With 104,000 needed a year, this spring clamps one stranded wire of 0.5 to 2.5 mm² up against a copper bar, follows the strands as they settle, and must hold 2.5 mm² against a 50 N pull. Heights count from the bar's underside and distances from the terminal's middle, beyond which an opposite spring sits. The bar is 1.2 mm thick; its full width ends at 9.4 mm, and a tongue 3 mm wide runs on to 12.9 mm. A wall stands at 12.3 mm and a ceiling at 9.8 mm, with sloped corners, and neighbouring springs sit at 5.3 mm pitch. The wire enters through a throat 3 mm wide and 2.5 mm high, just under the bar. A screwdriver comes down through a roof window 4.45 to 8.95 mm out and may push with 70 N, until the spring lands on a stop 4.5 mm below the bar's underside.

The clamp must stay tight without a screw, so the spring is a loop that grips bar and wire together. Its seat lies on the bar, and a window in its leg pulls the wire up from below.

It is stamped and formed from 0.6 mm stainless 301 in temper +C1900. Strip this hard needs wide bends, hence inner radii of 2.4 mm, four thicknesses. The 5.2 mm width leaves 0.1 mm to the next spring.

The window is 3.4 mm wide, for the 3 mm tongues of bar and seat. Of its 4.7 mm height they fill 1.8, leaving 2.9 for the leg's 2.5 mm travel to the stop. The sloping arm lies under the whole screwdriver window.

On 2.5 mm² the force is an estimated 37 N, which bends the back to at most 37 x 11.2 / (5.2 x 0.6² / 6) = 1330 MPa. At the stop I expect 1700, against yield near 1800, so the temper matters. Friction of 0.65 on two faces holds only 48 N; the window edge must bite, which a pull test has to prove.

The model shows the loop free, not closed on the bar. Formed to its closed shape, it would have no preload, where the 37 N counts on 9 N; 2.5 mm² would then get about 28 N, and friction would hold 36 N. At a rate of about 13 N/mm the free window's lower edge must stand 9 / 13 = 0.7 mm above the bar's underside, so the crown is formed 4.5° further open. Once the loop is pressed down and hooked on the bar, the leg stands about upright, 0.3 mm clear of the wall.

The model, in build123d:

```python
"""Cage spring, drawn free, as it is formed. The bar's underside lies on z = 10 and the terminal's middle on y = 0.
The spring's seat lies on the bar. The tongues of both pass the window in its leg, which pulls the wire up against the bar."""

from build123d import *

BAR_Z = 10
BAR_T = 1.2
TONGUE_W = 3
SPRING_T, SPRING_W, SPRING_R, SPRING_FALL = 0.6, 5.2, 2.4, 12
SPRING_TIP_Y, SPRING_TONGUE, SPRING_SEAT, SPRING_BACK, SPRING_ARM, SPRING_LEG = 12.1, 2.7, 8.9, 2.4, 5.9, 7.4
SPRING_WINDOW_W, SPRING_WINDOW_H = 3.4, 4.7
SPRING_OPEN = 4.5  # degrees by which the free loop stands further open than on the bar, where its leg is upright
SPRING_BITE = 0.7  # so tight, the window's lower edge presses up with 9 N on the bar, and with 23, 29 and 37 N on 0.75, 1.5 and 2.5 mm2

bend = SPRING_R + SPRING_T / 2
with BuildPart() as spring:
    with BuildSketch(Plane.YZ):
        with BuildLine():
            seat = PolarLine((SPRING_TIP_Y - SPRING_TONGUE, BAR_Z + BAR_T + SPRING_T / 2), SPRING_SEAT - SPRING_TONGUE, 180)
            heel = JernArc(seat @ 1, seat % 1, bend, -90)
            back = PolarLine(heel @ 1, SPRING_BACK, 90)
            crown = JernArc(back @ 1, back % 1, bend, SPRING_OPEN - 90 - SPRING_FALL)
            arm = PolarLine(crown @ 1, SPRING_ARM, SPRING_OPEN - SPRING_FALL)
            knee = JernArc(arm @ 1, arm % 1, bend, SPRING_FALL - 90)
            leg = PolarLine(knee @ 1, SPRING_LEG, SPRING_OPEN - 90)
        trace(line_width=SPRING_T)
    extrude(amount=SPRING_W / 2, both=True)
    with Locations(Location((0, (leg @ 1).X, BAR_Z + SPRING_BITE), (SPRING_OPEN, 0, 0))):  # square to the leg
        Box(SPRING_WINDOW_W, bend, SPRING_WINDOW_H, align=(Align.CENTER, Align.CENTER, Align.MIN), mode=Mode.SUBTRACT)
    with Locations((0, SPRING_TIP_Y, BAR_Z + BAR_T)):
        Box(TONGUE_W, SPRING_TONGUE, SPRING_T, align=(Align.CENTER, Align.MAX, Align.MIN))

result = spring.part
```
